One wheel under each rail of a light gantry must be pressed up against the rail, and set again as it wears. This part holds that wheel's M5 axle and makes its height adjustable.

Requirements:

- At least 0.6 mm of adjustment either way, with a common spanner from the side, while the axle bolt stays tight (about 3 kN).
- The plastic plate has a hole reamed to 8 mm through 8.5 mm of material. The bearing's inner ring starts 6 mm from the plate's wheel-side face.
- That ring is 8.5 mm outside. The shield round it is sunk by 0.3 mm out to 14 mm diameter and must not be touched.
- On the plate's far side a wave washer, 8.4 mm bore and 0.5 mm thick, needs a 0.7 mm gap under a large flat washer to give lasting friction.
- The direction of adjustment must be visible.
- 200 a year.

The wheel must move while its bolt stays tight, so the bolt clamps this piece to the bearing and the two turn together in the plate. I turn it from 10 mm hexagon bar in 303 stainless, then drill the bore 0.8 mm off centre.

The spigot is 7.96 mm in diameter for the 8 mm seat. At 9.2 mm long it stands 0.7 mm proud of the plate and sets the wave washer's gap whatever the bolt's torque.

The hexagon is 5 mm thick, enough for a spanner. A 1 mm nose beyond it meets the bearing. Because of the offset, the nose reaches past the inner ring on one side, where the shield's 0.3 mm recess keeps it clear.

The offset bore leaves only 0.63 mm of wall on one side of the spigot, and 0.33 mm at its chamfered end. That, and spanner wear on the flats, is why I choose steel over aluminium; the thin side should be tested at full bolt torque. A drilled dot marks the flat toward the throw.

The part in build123d (millimetres):

```python
"""Short eccentric."""

from functools import cache
from build123d import *

RAIL = 20
EDGE = 0.3
FRAME_X = 540
TRACK = (FRAME_X - RAIL) / 2
BEARING_W = 5
SHIM = WASHER = 1
WHEEL_STACK = 2 * BEARING_W + SHIM
NOSE = 1
Y_SPACER = 6
AXLE_BORE, SEAT_PLAY = 5.1, 0.04
ECCENTRIC_AF, SPIGOT_D, MARK = 10, 8, (1.5, 0.2)
THROW = 0.8  # either way: the plays of bolts, bearings and seats take 0.4 of it, and the rest is for tolerances and wear
WAVE_GAP = 0.7
BEAM = 548
PLATE_T = 8
Y_WAVE_POCKET = 2
PLATE_X = BEAM / 2 + PLATE_T
SEAT = PLATE_X - TRACK - WHEEL_STACK / 2 - Y_SPACER  # the plate's full thickness here, before the wave washer's pocket is taken off
Y_SPIGOT = SEAT - Y_WAVE_POCKET + WAVE_GAP
UP = (Align.CENTER, Align.CENTER, Align.MIN)


def turned(outline):
    """A solid of revolution about Z, from (radius, z) corners."""
    with BuildPart() as body:
        with BuildSketch(Plane.XZ):
            Polygon(*outline, align=None)
        revolve(axis=Axis.Z)
    return body.part


def eccentric(length, spigot):
    """A dot marks the flat toward its throw. The axle bolt, tightened once, clamps it to the wheel's inner rings.
    A spanner turns that whole crank against the wave washer and draws the wheel onto the rail; the throw is too small for the wheel to turn it back."""
    with BuildPart() as part:
        with BuildSketch():
            RegularPolygon(ECCENTRIC_AF / 2, 6, major_radius=False)
        extrude(amount=length - NOSE)
        with Locations((0, 0, -spigot)):
            Cylinder((SPIGOT_D - SEAT_PLAY) / 2, spigot + length, align=UP)
        chamfer(part.edges().group_by(Axis.Z)[0], EDGE)
        with Locations((0, THROW)):
            Hole(AXLE_BORE / 2)
        with Locations(Pos(0, ECCENTRIC_AF / 2, (length - NOSE) / 2) * Rot(90, 0, 0)):
            add(turned([(0, 0), (MARK[0] / 2, 0), (MARK[0] / 2, MARK[1]), (0, MARK[1] + 0.3 * MARK[0])]), mode=Mode.SUBTRACT)
    return part.part


@cache
def make_short_eccentric():
    return eccentric(Y_SPACER, Y_SPIGOT)


result = make_short_eccentric()
```
